Cooling water for a spindle motor comes down out of a hand valve and must turn left into the grinding head. We need the pipe between them, 24 a year.

Datum is the shoulder inside the valve's socket. The valve takes a 16 mm pipe from below, 14 mm deep. The head's compression fitting also takes a 16 mm pipe 14 mm deep; its shoulder lies 98 mm to the left and 51 mm down, in the same upright plane, and it opens to the right.

A flow switch reads the stream on the way. Its probe comes in horizontally from behind, 19.5 mm below the datum, through a stainless socket tube of 8 mm outside diameter. The switch's gland begins 14 mm behind the pipe's axis.

The water is inhibited, at 20 °C and 3 bar, and flows at 4 l/min. The pipe moves with the head but carries no load from it.

One bent tube joins both fittings, with no joint at the corner that could leak. I use stainless 304, 16 mm outside with a 2 mm wall: it does not rust, and the probe's socket can be welded straight to it. Pressure hardly matters, at 0.3 MPa × 6 mm / 2 mm = 0.9 MPa in the wall. Through the 12 mm bore 4 l/min runs at 0.000067 m³/s / 0.000113 m² = 0.6 m/s.

The short upright leg sets the bend. Of its 51 mm, the valve takes the first 14 mm, and the 8 mm probe hole reaches from 15.5 to 23.5 mm. A centreline radius of 26 mm starts the bend at 25 mm, so the hole stays in straight tube, 1.5 mm clear at each end. With a radius above 27.5 mm it would run into the bend.

The hole goes through the rear wall only. The level leg keeps 72 mm straight, ample for the fitting's 14 mm.

CAD program (OpenSCAD, mm):

```openscad
// Water elbow. From the valve down and into the head.

$fn = 192;
eps = 0.01;

WATER = [270, -10];
VALVE_Z = 1405;
WATER_IN_Z = 1346;
PROBE_Z = 1377.5;
PROBE_SOCKET_D = 8;
INLET_X = [122, 158];
ELBOW_D = 16;
ELBOW_R = 26;
SOCKET = 14;
WALL = 2;

drop = VALVE_Z - 8 - WATER_IN_Z;
reach = WATER[0] - INLET_X[1] - SOCKET;

// A round bar along the bend, longer by over at both ends.
module bent_rod(d, radius, over = 0) {
    // Down from the origin
    translate([0, 0, radius - drop - eps])
        cylinder(d = d, h = drop - radius + eps + over);

    translate([-radius, 0, radius - drop])
        rotate([-90, 0, 0])
            rotate_extrude(angle = 90)
                translate([radius, 0])
                    circle(d = d);

    // Across into the head
    translate([eps - radius, 0, -drop])
        rotate([0, -90, 0])
            cylinder(d = d, h = reach - radius + eps + over);
}

// Bent in the XZ plane, from the origin.
module bent_pipe(d, wall, radius) {
    difference() {
        bent_rod(d, radius);
        bent_rod(d - 2 * wall, radius, over = 1);
    }
}

difference() {
    bent_pipe(ELBOW_D, WALL, ELBOW_R);

    // Probe socket, through the back wall only
    translate([0, 0, PROBE_Z - VALVE_Z + 8])
        rotate([-90, 0, 0])
            cylinder(d = PROBE_SOCKET_D, h = ELBOW_D);
}
```
